- Axle and retainer for one wheel of a toy truck, fitted from outside with a hand press.
- Datum: floor of the blind hole that it goes into.
- The hole is in ABS, 1.97 mm across and 4.6 mm deep.
- The wheel's hub is 3.1 mm long with a 2.25 mm bore. It runs just outside the hole's mouth and needs 0.3 mm of end play.
- Outside the hub there is a round recess 4.1 mm across. The wheel's outer face is at 9.65 mm, and nothing may stand beyond it.
- 68 N across the hub; 67 N pulling the wheel off.
- The press operator has no depth gauge.
- 1.2 million a year.

Without a gauge, the pin's own length has to set the wheel's play. It is 8.0 mm under the head and goes in until it meets the hole's floor. That leaves 8.0 - 4.6 = 3.4 mm for a 3.1 mm hub, the 0.3 mm asked for.

At this number cold heading from wire is the obvious process: no chips, and the head is formed in one blow. C10C is soft enough to head and strong enough here. With 68 N at the hub's middle, 1.7 mm from the hole, a 2 mm shank sees 116 / 0.785 = 147 MPa.

The head is 3.8 mm across, so it overlaps the 2.25 mm bore and still fits the recess. At 1.1 mm high with a domed edge, it stays 0.55 mm inside the wheel's face.

The tip has a 0.3 mm chamfer to find the hole. A knurl rolled near the tip, not drawn in the form, bites into the ABS. Its hold against the 67 N pull is to be tested.

The part in CadQuery (millimetres):

```python
"""Short pin. The origin is under the head and the shank points to -z; the hole's floor, the brief's datum, is at z = -8."""

import cadquery as cq

LEAD = 0.3
PIN_D = 2
PIN_HEAD_D = 3.8
PIN_HEAD_H = 1.1
SHORT_PIN = 8


def pin_profile(length):
    r, head = PIN_D / 2, PIN_HEAD_D / 2
    return [(0, -length), (r - LEAD, -length), (r, LEAD - length), (r, 0), (head, 0), (head, PIN_HEAD_H / 2), (head - 0.5, PIN_HEAD_H - 0.15),
            (head - 1.2, PIN_HEAD_H), (0, PIN_HEAD_H)]


length = SHORT_PIN

pin = cq.Workplane("XZ").polyline(pin_profile(length)).close().revolve(360, (0, 0), (0, 1))

result = pin
```
